A robot arm's wires and one air hose rise through its upright base joint as a loose bundle under 20 mm thick, and twist by up to 170° either way. We need a liner that keeps them off the hollow drive shaft, which spins round them at up to 4000 rpm. Heights are from the reducer's output face, up positive: the shaft and its pulley have a 36 mm bore from −1 down to −58, and the turning shoulder's floor, which carries the liner, lies from 0 to +11 with a hole bored to suit. The place is dry and closed; 12 are needed a year.

The liner turns with the shoulder and must never touch the shaft. I take stainless tube of 33 mm outside and 1.5 mm wall: it leaves 1.5 mm all round in the 36 mm bore, and a 30 mm passage in which the bundle can twist freely.

It runs from −64 to +12, so it is 76 mm long. That puts the lower end 6 mm past the pulley, where wires bending away can't reach the spinning edge, and the upper end 1 mm above the floor.

The floor grips 11 mm of it. If the hole is 0.1 mm larger, the tube can lean by 0.1 × 64 / 11 = 0.6 mm at the bottom, less than the gap, so one support is enough. It is set there with retaining compound. A sawn length of stock tube is nearly all it takes, but its bore would end in a square edge at the top and the bottom, and the wires and the hose would chafe there as they twist. So both inner edges have a smooth 1 mm radius, which leaves 0.5 mm of the wall flat at each end.

The part in FreeCAD (millimetres):

```python
"""J1 guide tube. It stands on z = 0, its lower end, with z up; the reducer's output face is at z = 64."""

import FreeCAD as App
import Part
from FreeCAD import Vector

EDGE_RADIUS = 1  # at both ends of the bore, where the wires and the hose twist over the edge

d, wall, length = 33, 1.5, 76  # outside, wall, length
bore_radius = d / 2 - wall

tube = Part.makeCylinder(d / 2, length)
tube = tube.cut(Part.makeCylinder(bore_radius, length + 2, Vector(0, 0, -1)))
bore_edges = [e for e in tube.Edges if isinstance(e.Curve, Part.Circle) and abs(e.Curve.Radius - bore_radius) < 1e-6]
tube = tube.makeFillet(EDGE_RADIUS, bore_edges)

result = tube
Part.show(result)
```
